- Lid in the back of a robot's forearm, through which the hand's small plugs are reached. It also holds the hand's controller, which should come out with it.
- Datum: forearm axis, z = 0 at the forearm's top; the back is +y; mm.
- Window: 26.6 wide, z −85.3 to −32.7, corner radius 5.3. The forearm is nearly round there: radius 32 at z −25, 29.5 at −59, 25.5 at −86.
- Two lugs behind the window, 4 under the skin, take 2.2 mm tapping screws at x 0, z −37 and −81.
- Controller: plate 20 x 32 x 2 with a body on its inner side, 5 deep in all; holes on its long axis, 13 each side of the middle.
- Keep everything at least 12 from the axis, for wires.
- Load: a hand's grip. Dry rooms. 40 a year.

Lid and controller bracket are one piece here: unscrew two screws and the electronics come out in the hand, with the plugs in view. A separate bracket would mean reaching in through a window 26.6 mm wide.

The lid continues the forearm's skin with a 2 mm wall and leaves 0.3 mm all round. At each end a pad 4 mm thick rests on the forearm's lug. The screw heads are sunk 2 mm, so 2 mm remain under them.

Two 6 mm posts grow inward to y = 19, at z −46 and −72. They hold the controller between the two lugs. Its body then ends at y = 14, so the wires keep their room.

Curved skin and posts of unequal length suit nylon powder printing without tools. The piece is painted to match the arm.

CAD program (FreeCAD, mm):

```python
"""Forearm cover."""

import math

import FreeCAD as App
import Part
from FreeCAD import Vector

PILOT = {2.2: 1.7}  # for thread-forming screws
CLEAR = {2.2: 2.6}
EAR_T = 2
PANEL_T = 4
HAND_BOARD_EARS = ((0, -13), (0, 13))
FOREARM_WALL = 2
FOREARM_WINDOW, FOREARM_SCREWS, HAND_BOARD_AT = ((-13, 13), (-85, -33), 5), (-81, -37), (19, -59)  # x, z, corner radius; z; y and z
FOREARM = ((-106, 21.5, -21.5, 21.5, 0, 2.3, 2.3), (-86, 25.5, -25.5, 25.5, 0, 2.2, 2.2), (-59, 29.5, -29.5, 29.5, 0, 2.1, 2.1),
           (-25, 32, -32, 32, 0, 2, 2), (0, 32, -32, 32, 0, 2, 2))


def eased(rows, count):
    """So many rows at even steps, on curves that pass through the given ones and never overshoot them."""
    steps = [math.hypot(b[0] - a[0], max(abs(v - u) for u, v in zip(a[1:4], b[1:4]))) for a, b in zip(rows, rows[1:])]
    rates = [[(v - u) / h for u, v in zip(a, b)] for a, b, h in zip(rows, rows[1:], steps)]
    slopes = [rates[0], *([2 * p * q / (p + q) if p * q > 0 else 0 for p, q in zip(a, b)] for a, b in zip(rates, rates[1:])), rates[-1]]
    run, out = [0], []
    for step in steps:
        run.append(run[-1] + step)
    for i in range(count):
        s = run[-1] * i / (count - 1)
        k = min(sum(r <= s for r in run) - 1, len(steps) - 1)
        t, h = (s - run[k]) / steps[k], steps[k]
        out.append(tuple((1 + 2 * t) * (1 - t) ** 2 * a + t * (1 - t) ** 2 * h * p + t * t * (3 - 2 * t) * b + t * t * (t - 1) * h * q
                         for a, b, p, q in zip(rows[k], rows[k + 1], slopes[k], slopes[k + 1])))
    return out


def row_at(table, z):
    """The row of a fine table at a height; beyond the ends, the end row."""
    k = min(max(sum(row[0] < z for row in table), 1), len(table) - 1)
    t = min(max((z - table[k - 1][0]) / (table[k][0] - table[k - 1][0]), 0), 1)
    return (z, *(a + (b - a) * t for a, b in zip(table[k - 1][1:], table[k][1:])))


def inset(rows, wall):
    """The rows of the room behind a wall. It runs 1 past the open low end; the top is closed."""
    table = eased(rows, 300)
    low, high = rows[0][0] - 1, rows[-1][0] - wall
    out = []
    for row in eased(rows, 60):
        z = low + (row[0] - rows[0][0]) * (high - low) / (rows[-1][0] - rows[0][0])
        near = [(row_at(table, z + wall * math.sin(a)), wall * math.cos(a)) for a in (math.radians(k) for k in range(-88, 89, 4))]
        out.append((z, min(r[1] - w for r, w in near), max(r[2] + w for r, w in near), min(r[3] - w for r, w in near), *row_at(table, z)[4:]))
    return out


def rim_point(row, angle):
    """The point of a row's outline at an angle from straight ahead, toward +x."""
    z, half, front, back, widest, full_front, full_back = row
    s, c = math.sin(angle), math.cos(angle)
    depth, full = (widest - front, full_front) if c > 0 else (back - widest, full_back)
    reach = (abs(s) ** full + abs(c) ** full) ** (-1 / full)
    return Vector(half * s * reach, widest - depth * c * reach, z)


def lofted(outlines):
    """A smooth solid through closed outlines of equally many points."""
    knots = [float(k) for k in range(len(outlines[0]) + 1)]
    wires = []
    for points in outlines:
        curve = Part.BSplineCurve()
        curve.interpolate(Points=points, PeriodicFlag=True, Parameters=knots)
        wires.append(Part.Wire([curve.toShape()]))
    return Part.makeLoft(wires, True, False, False, 8)


def body(rows, count=8, around=28):
    """The solid through rows (z, half width, front y, back y, widest y, fullness in front, fullness behind)."""
    # the seam runs down the front, away from the cover
    angles = [2 * math.pi * k / around for k in range(around)]
    return lofted([[rim_point(row, a) for a in angles] for row in eased(rows, count)])


def on_back(rows, z):
    """The place on the middle of the back of a body: a point and the way out."""
    table = eased(rows, 300)
    rise = row_at(table, z - 1)[3] - row_at(table, z + 1)[3]
    return Vector(0, row_at(table, z)[3], z), Vector(0, 2, rise).normalize()


def sunk(places, depth):
    return [(point - way * depth, way) for point, way in places]


def rods(places, d, top, bottom):
    """A cylinder along the way of each place, between two heights."""
    return [Part.makeCylinder(d / 2, top - bottom, point + way * bottom, way) for point, way in places]


def screw_ways(places, d, grip, head, above=30):
    """Clearance holes under the screw heads at these places, with counterbores for the heads."""
    return rods(places, d, 0.5, -grip - 0.5) + rods(places, head, above, 0)


def window_prism(window, y):
    """A prism along y with round corners."""
    (x0, x1), (z0, z1), radius = window
    box = Part.makeBox(x1 - x0, y[1] - y[0], z1 - z0, Vector(x0, y[0], z0))
    return box.makeFillet(radius, [e for e in box.Edges if e.BoundBox.YLength > (y[1] - y[0]) / 2])


hand_board_spots = [(Vector(-x, HAND_BOARD_AT[0], HAND_BOARD_AT[1] + y), Vector(0, 1, 0)) for x, y in HAND_BOARD_EARS]
# Screws that go through the ears of the hand controller from behind
ear_screws = [(point - way * EAR_T, way * -1) for point, way in hand_board_spots]
forearm_cover_spots = [on_back(FOREARM, z) for z in FOREARM_SCREWS]


def make_forearm_cover():
    """The hand controller is screwed to its inside and comes out with it."""
    posts = rods(hand_board_spots, 6, 15, 0)
    cover = body(FOREARM).common(window_prism(FOREARM_WINDOW, (12, 40)))
    room = body(inset(FOREARM, FOREARM_WALL))
    for rod in posts + rods(forearm_cover_spots, 7.4, 1, -PANEL_T):
        room = room.cut(rod)
    cover = cover.cut(room)
    for rod in screw_ways(sunk(forearm_cover_spots, 2), CLEAR[2.2], 2, 4.6) + rods(ear_screws, PILOT[2.2], 0, -7.5):
        cover = cover.cut(rod)
    return cover


result = make_forearm_cover()
Part.show(result)
```
